We need the left wall of a sealed rover hull, 30 a year. It closes the side of a folded 3 mm aluminium shell and carries that side's whole track drive.

Datum: ground below the hull's middle, x rearward, z up. The shell runs from x -305 to 305 and z 60 to 161, with both top corners cut at 45° by 28 mm and the lower front corner by 28.4 mm. All its seams must be watertight.

A 52 mm motor, held by the gearbox, passes through at (203.4, 93.6). The gearbox bolts on outside with four M5 at (295, 117.6), (295, 69.6), (176, 115.6) and (176, 71.6). A wheel beam takes four M6 at (120, 92.1), (50, 92.9), (-70, 94.4) and (-190, 95.9). Both must lie flat on the wall and come off from outside.

Worst load is 1,000 N upward on the drive wheel, 53 mm outside the wall. Expect mud and constant damp.

The wall has to weld to the shell, so I use the same family of sheet: 5052-H32, 3 mm, laser cut. It stays flat. Its outline follows the shell's outside, with 7 mm corner radii where the shell bends, so every seam can be welded from outside. Only at the lower front corner, where the wall is cut by 26 mm, does it stand 1.7 mm proud of the shell; the weld there runs in the step.

The wheel load puts 1,000 × 53 = 53 N m into the gearbox screws. The upper and lower screws are about 46 mm apart, so the two lower ones share a pull of about 53 / 0.046 = 1,150 N. A thread in 3 mm aluminium would wear with repeated service, so all eight holes are for steel rivet nuts, 7 mm for M5 and 9 mm for M6. Each has a 90° countersink, because a proud nut head would hold the gearbox or beam off the wall. The nuts are open at the back, so water would creep round them and along their threads into the hull. I therefore have each nut set in sealant, and its screw goes in with medium threadlocker, which seals the thread and still lets the screw come out. It needs fresh threadlocker each time it goes back.

The motor hole is 54 mm, 1 mm clear all round. The gearbox locates the motor, so this hole needs no fit. It does need a seal, as water that creeps behind the gearbox would run in through the gap: the gearbox is bolted on with liquid gasket on the wall all round the hole, laid afresh whenever the gearbox has been off. The screw holes are drilled after welding, in line with the opposite wall, since welding heat moves the sheet.

The part in build123d (millimetres):

```python
"""Hull side. Lies flat, its outside up: x is the brief's x, y is the brief's z."""

import math
from build123d import *

RIVET_NUT = {3: (5, 7, 8, 4), 4: (6, 8, 9, 4.5), 5: (7, 9, 10, 5.5), 6: (9, 11, 12, 6.5)}  # hole, countersunk head, length as set, thread at the far end
WHEEL_D = 174.6
AXLE_Y = 254
IDLER_TILT = 0.7  # the side beams lift the idlers 3 mm, so the rover pivots on its middle wheels and half its belts' length
BELT_T = 3.25
CLEAT_H = 3
AXLE_Z = WHEEL_D / 2 + BELT_T + CLEAT_H
SHEET = 3
HULL_END = 305
HULL_LOW = 60
HULL_HIGH = 161
BEVEL = 27
CHIN = 22
HULL_BEND = 4
MODULE = 1.25
GEAR_TEETH = 62
PINION_TEETH = 19
CENTRES = MODULE * (GEAR_TEETH + PINION_TEETH) / 2
MOUNTS = [(-41, 24), (-41, -24), (78, -22), (78, 22)]
MOTOR_HOLE = 54
BEAM_SCREWS = [-120, -50, 70, 190]
WALL_NUTS = {5: [(AXLE_Y - x, AXLE_Z + y) for x, y in MOUNTS], 6: [tuple(Vector(-x, 0).rotate(Axis.Z, -IDLER_TILT) + Vector(0, AXLE_Z))[:2] for x in BEAM_SCREWS]}


def nut_seat(d):
    """A hole in the hull for a countersunk rivet nut, at the builder's current places."""
    CounterSinkHole(RIVET_NUT[d][0] / 2, RIVET_NUT[d][1] / 2, SHEET + 1, 90)


edge = BEVEL + SHEET * (1 - math.sqrt(0.5))
chin = CHIN + SHEET
with BuildPart() as side:
    with BuildSketch() as outline:
        Polygon((-HULL_END, HULL_LOW + chin + 1), (chin + 1 - HULL_END, HULL_LOW), (HULL_END, HULL_LOW), (HULL_END, HULL_HIGH - edge), (HULL_END - edge, HULL_HIGH), (edge - HULL_END, HULL_HIGH), (-HULL_END, HULL_HIGH - edge), align=None)
        fillet(outline.vertices().filter_by(lambda v: v.X < 0 or v.Y > HULL_LOW + 1), HULL_BEND + SHEET)
        with Locations((AXLE_Y - CENTRES, AXLE_Z)):
            Circle(MOTOR_HOLE / 2, mode=Mode.SUBTRACT)  # liquid gasket all round it seals the gearbox to the wall
    extrude(amount=SHEET)
    for d, places in WALL_NUTS.items():  # the nuts are set in sealant, their screws in medium threadlocker
        with Locations(*[(*place, SHEET) for place in places]):
            nut_seat(d)

result = side.part
```
